Each spindle brake has two of these pistons, so we need 800 a year. A piston takes oil at 60 bar and pushes a flat steel pad carrier toward the brake disc; springs send it home.

Measure from the cylinder's mouth inward. The bore is 32 mm (H7), tapered open over the first 1 mm, with a flat floor at 13. Oil enters from the side, between 10 and 13. With the brake open, the piston rests on the floor and the carrier's back lies 1.5 outside the mouth; the two should just meet.

The stroke is 1.0 mm with new linings. As they wear, the piston creeps outward, to 4.0 mm in all when they are flush. It must stay sealed until then, and respond at once from rest. The outer end is open to coolant mist. Force on each piston is 6 x 804 = 4.8 kN.

Wear sets where the seal sits. The O-ring's groove begins 6 inside the mouth when the brake is open. After the full 4.0 of travel it is still 2 inside, past the 1 mm taper, so the ring never leaves the close bore.

The groove is 4 wide with a 27 root. That leaves a 3 mm cord 2.5 of room, a squeeze of 17%. The skirt is 31.96, which slides freely and leaves little gap for the ring to be pressed into.

A stub 14 across and 1 high rests on the floor. It holds the rest of the back face off, so oil spreads over it at once. With the stub, the piston is 14.5 long, which just reaches the carrier.

Rust on the open end would roughen the skirt and the bore, so it is 420 stainless. Skirt and groove are turned in one chucking to keep them concentric, and the piston is polished.

The part in FreeCAD (millimetres):

```python
"""Brake piston.

z = 0 is the outer end, which meets the carrier 1.5 outside the cylinder's mouth; z runs inward.
Stations (_X) run the same way, with the mouth at 399 and the cylinder's floor at 412.
"""

import FreeCAD as App
import Part
from FreeCAD import Vector

SLIP = 0.04  # play of the skirt in its bore, on the diameter
EDGE = 1
CORD_GROOVE = 4
CORD_SINK = 5
DISC_X = 387
DISC_T = 4
PAD_T = 3
PAD_SUNK = 1.5
STROKE = 0.5  # gap between each new pad and the disc; the piston closes both, so it moves twice this
CARRIER_X, CARRIER_T = DISC_X + DISC_T + STROKE + PAD_T - PAD_SUNK, 4.5
PISTON_BORE, PISTON_X, PISTON_END_X = 32, CARRIER_X + CARRIER_T, 412
PISTON_SEAL_X = 407  # 5 of close bore lie ahead of the groove; the stroke and both linings, worn flush, take 4
PISTON_STOP_D = 14
PISTON_STOP_L = 1


def section(zero, *corners):
    """Half section of a round piece, from corners given as (diameter, station)."""
    points = [Vector(d / 2, 0, x - zero) for d, x in corners]
    return Part.Face(Part.makePolygon(points + points[:1]))


def band(inner, outer, z, width):
    """Half section of a groove or ring that is centred on z."""
    return section(-z, (inner, -width / 2), (outer, -width / 2), (outer, width / 2), (inner, width / 2))


def seal_groove(bore, z):
    return band(bore - CORD_SINK, bore, z, CORD_GROOVE)


zero, head, back = PISTON_X, PISTON_BORE - SLIP, PISTON_END_X - PISTON_STOP_L
origin, axis = Vector(0, 0, 0), Vector(0, 0, 1)
piston = section(zero, (0, zero), (head - EDGE, zero), (head, zero + EDGE / 2), (head, back - EDGE), (head - 2 * EDGE, back),
                 (PISTON_STOP_D, back), (PISTON_STOP_D, PISTON_END_X), (0, PISTON_END_X)).revolve(origin, axis, 360)
piston = piston.cut(seal_groove(PISTON_BORE, PISTON_SEAL_X - zero).revolve(origin, axis, 360))

result = piston
Part.show(result)
```
